Each ear of our plush cat has a window in its front border, and I need the pink lining that shows through it: two per toy, 100,000 a year.

Take the ear's axis as y and its datum point as zero. The window's tip is at y = 10 with a 4 mm radius, and runs into side arcs of 41 mm radius that are 20.3 mm apart at y = 0. Below, the head's pile closes the window. Its surface crosses the axis at y = 0.5, bows upward at about 42 mm radius, and leans some 5 degrees, one way on the left ear and the other way on the right. The border's fur stands 3 mm in front of the plane that the lining lies on. The lining is sewn in and carries no load.

The two ears differ only by that 5 degree lean. If I make the lining symmetric about the axis, one die and one blank serve both sides, always with the pile forward.

It is short-pile pink fabric, die cut, 1.5 mm thick, so it stays 1.5 mm below the border's fur and looks like the inside of an ear. The outline follows the window but is 3.2 mm larger along the tip and sides. The first 0.2 mm is there so no gap shows at the seam, but is too little to hold a stitch. The other 3 mm is seam allowance, which turns back into the ear when the lining is sewn to the border.

The lower edge is an arc of 32 mm radius with its top at y = −8.3, which is 8.8 mm under the pile's surface on the axis. An edge just under the pile, at y = −0.3, would end short of the head's backing with nothing to hold it, and because of the lean one corner would come out about level with the surface. The 8 mm below that is up to 5 mm to pass through the head's fur and about 3 mm to be caught in the seam there. The two lower corners are cut off straight at y = −12, outside the seams.

The part in FreeCAD (millimetres):

```python
"""Inner ear. Symmetric about the ear's axis, so that one blank serves both ears with its pile forward."""

import math
import FreeCAD as App
import Part
from FreeCAD import Vector

EAR_H, EAR_TIP_R, EAR_SIDE_R, EAR_TIP_ANGLE = 14, 8, 45, 42
EAR_BORDER = 4
INNER_EAR_T = 1.5
INNER_EAR_SEAM = 3  # seam allowance along the tip and sides, drawn flat as it is cut
INNER_EAR_BASE, INNER_EAR_BASE_R = -8.3, 32  # its lower edge, an arc that is caught in the head's seam
EAR_ROOT = 12


def ear_outline(inset):
    """A round tip between two long arcs."""
    tip, lean = Vector(0, EAR_H - EAR_TIP_R, 0), math.radians(EAR_TIP_ANGLE)
    out = Vector(math.sin(lean), math.cos(lean), 0)
    shoulder, centre = tip + out * (EAR_TIP_R - inset), tip - out * (EAR_SIDE_R - EAR_TIP_R)
    root = Vector(centre.x + math.sqrt((EAR_SIDE_R - inset) ** 2 - (centre.y + EAR_ROOT) ** 2), -EAR_ROOT, 0)
    side = (shoulder + root) * 0.5 - centre
    side = centre + side * ((EAR_SIDE_R - inset) / side.Length)
    left_shoulder = Vector(-shoulder.x, shoulder.y, 0)
    left_side = Vector(-side.x, side.y, 0)
    left_root = Vector(-root.x, root.y, 0)
    edges = [
        Part.Arc(left_shoulder, Vector(0, EAR_H - inset, 0), shoulder).toShape(),
        Part.Arc(shoulder, side, root).toShape(),
        Part.LineSegment(root, left_root).toShape(),
        Part.Arc(left_root, left_side, left_shoulder).toShape(),
    ]
    return Part.Face(Part.Wire(edges))


inner = ear_outline(EAR_BORDER - 0.2 - INNER_EAR_SEAM).extrude(Vector(0, 0, INNER_EAR_T))
base = Part.makeCylinder(INNER_EAR_BASE_R, INNER_EAR_T + 2, Vector(0, INNER_EAR_BASE - INNER_EAR_BASE_R, -1))

result = inner.cut(base)
Part.show(result)
```
